This shaft carries the rotor of a direct-drive drone motor. The rotor must lift off for a bearing change without pressing on the balls. Heights in mm from the motor's foot.

- Two 624 bearings (bore 4), at z = 0.2 to 5.2 and 15.3 to 20.3.
- A spring washer, 4.2 × 6.4, fills z = 20.3 to 21.0 and preloads both bearings with 10 N.
- The rotor's bell: bore 4.00, from z = 22 to 32, with a radial M2.5 grub screw at 29.7. The propeller is screwed to the bell.
- Propeller and cap stand on the bell, with bores of 4.06 and 4.2. The cap's top is at 39.5.
- Below the foot there is a 9 mm hole round the axis, and a circuit board at z = −5.

Thrust pulls the rotor up with 21 N, at up to 7,100 rpm. Outdoors; 12,000 yearly.

The propeller is driven through the bell, so the shaft only centres, guides and holds against 21 N of pull. It needs a hard, true surface that doesn't rust: stainless 420, turned, hardened and ground.

Below the collar it is 3.99 mm and slides through both bearings. Above, it is 4.02 mm and is pressed into the bell. The collar, 6 mm across from z = 21 to 22, stops the bell and bears on the spring washer.

Thrust is taken by an E-clip under the lower bearing, in a 3.2 mm groove. The washer's 10 N adds to the 21 N, so the 1.1 mm of full steel beyond the groove sees a shear of 31/(π × 3.2 × 1.1) = 2.8 MPa. With the clip drawn, the rotor lifts off.

A waist of 3.6 mm, 2.6 mm wide, takes the grub screw's tip, which backs up the press fit. The shaft ends at 39.3 mm, just under the cap's top, and centres the propeller on its way.

The model, in FreeCAD:

```python
"""Motor shaft."""

import FreeCAD as App
import Part
from FreeCAD import Vector

SHAFT_D, SHAFT_PRESS, SHAFT_FROM, SHAFT_TO = 4, 4.02, -1.8, 39.3
JOURNAL_D = SHAFT_D - 0.01  # g6, oiled: it slides through both bearings, so the wave washer can preload them and the rotor lifts off once its clip is drawn
BEARING_W = 5
BEARING_Z = (0.2, 15.3)
CLIP_GROOVE, CLIP_T = 3.2, 0.6  # DIN 6799
CLIP_Z, WASHER_Z, WASHER_H = BEARING_Z[0] - CLIP_T, BEARING_Z[1] + BEARING_W, 0.7  # a wave washer of four turns preloads both bearings against the clip, and may be pressed flat
STATOR_H = 14
STATOR_Z = 8
STATOR_TOP = STATOR_Z + STATOR_H
SHOULDER_D, SHOULDER_Z = 6, WASHER_Z + WASHER_H  # the shaft's collar: the bell is pressed down onto it
WAIST_D = 3.6
WAIST_W = 2.6
GRUB_Z = 29.7


def cylinder(radius, low, high):
    return Part.makeCylinder(radius, high - low, Vector(0, 0, low))


r, head = JOURNAL_D / 2, SHAFT_PRESS / 2
shaft = Part.makeCone(r - 0.3, r, 0.3, Vector(0, 0, SHAFT_FROM)).multiFuse([
    cylinder(r, SHAFT_FROM + 0.3, SHOULDER_Z),
    cylinder(SHOULDER_D / 2, SHOULDER_Z, STATOR_TOP),
    cylinder(head, STATOR_TOP, SHAFT_TO - 0.3),
    Part.makeCone(head, head - 0.3, 0.3, Vector(0, 0, SHAFT_TO - 0.3)),
]).removeSplitter()
for d, low, width in ((CLIP_GROOVE, CLIP_Z, CLIP_T + 0.05), (WAIST_D, GRUB_Z - WAIST_W / 2, WAIST_W)):
    ring = cylinder(SHAFT_D, low, low + width).cut(cylinder(d / 2, low, low + width))
    shaft = shaft.cut(ring)

result = shaft.removeSplitter()
Part.show(result)
```
